A flat lead of three wires, each 1.3 mm across and lying side by side, leaves a small servo's metal case here, and a pull or bend on it must not reach the solder joints inside. The opening is a notch 5.5 mm wide and 3 mm high in a 1 mm wall; its upper edge is the next case piece, which closes over it at assembly and is also 1 mm thick there. Inside, a circuit board begins 1.25 mm behind the wall; outside there is free space, the servo works in the dry, and 8,000 are needed a year.

The part has to grip the lead, fill the notch and stay put when pulled, so it is one moulding in NBR. A side pin in the mould forms the way for the wires.

That way is a slot of 3.75 x 1.15 mm, 0.15 mm under the ribbon's 3.9 x 1.3 mm, so the rubber holds the lead by friction. The neck is 5.9 x 3.4 mm, 0.4 mm over the notch each way. Closing the case squeezes it and tightens the grip.

An outer flange of 7 x 5.2 mm stops it from being pushed in. An inner flange of 7 x 4.6 mm hooks behind both case pieces and stops it from being pulled out. At 0.9 mm thick it stays 0.35 mm clear of the board.

Outside, a nose 2.8 mm long tapers from 6 x 3.6 to 5.1 x 2.5 mm, so the lead bends gradually and not over a metal edge.

The part in CadQuery (millimetres):

```python
"""Grommet. From the case's outer face, the nose toward -X."""

import cadquery as cq

WALL = 1
NECK_WIDTH, NECK_HEIGHT = 5.5, 3
NECK_SQUEEZE, WIRE_GRIP = 0.4, 0.15  # the case squeezes the neck and the rubber grips the lead, as its strain relief
FLANGE_WIDTH, FLANGE_HEIGHT, FLANGE_THICK, FLANGE_R = 7, 5.2, 1.4, 0.6
NOSE_LENGTH, NOSE_ROOT, NOSE_TIP = 2.8, (6, 3.6), (5.1, 2.5)
KEEPER_WIDTH, KEEPER_HEIGHT, KEEPER_THICK = 7, 4.6, 0.9  # inner flange, behind both the cover and the middle case
WIRE_D = 1.3


def nose_section(width, height):
    return cq.Sketch().rect(width, height).vertices().fillet(height / 3).reset()


flange = (
    cq.Workplane("YZ")
    .rect(FLANGE_WIDTH, FLANGE_HEIGHT)
    .extrude(-FLANGE_THICK)
    .edges("|X")
    .fillet(FLANGE_R)
    .faces("<X")
    .edges()
    .chamfer(FLANGE_R / 2)
)
nose = (
    cq.Workplane("YZ", origin=(-FLANGE_THICK, 0, 0))
    .placeSketch(
        nose_section(*NOSE_ROOT),
        nose_section(*NOSE_TIP).moved(cq.Location((0, 0, -NOSE_LENGTH))),
    )
    .loft()
)
neck = cq.Workplane("YZ").rect(NECK_WIDTH + NECK_SQUEEZE, NECK_HEIGHT + NECK_SQUEEZE).extrude(WALL)
keeper = (
    cq.Workplane("YZ", origin=(WALL, 0, 0))
    .rect(KEEPER_WIDTH, KEEPER_HEIGHT)
    .extrude(KEEPER_THICK)
    .edges("|X")
    .fillet(FLANGE_R / 2)
)
wire_way = (
    cq.Workplane("YZ")
    .slot2D(3 * WIRE_D - WIRE_GRIP, WIRE_D - WIRE_GRIP)
    .extrude(2 * NOSE_LENGTH, both=True)
)

result = flange.union(nose).union(neck).union(keeper).cut(wire_way)
```
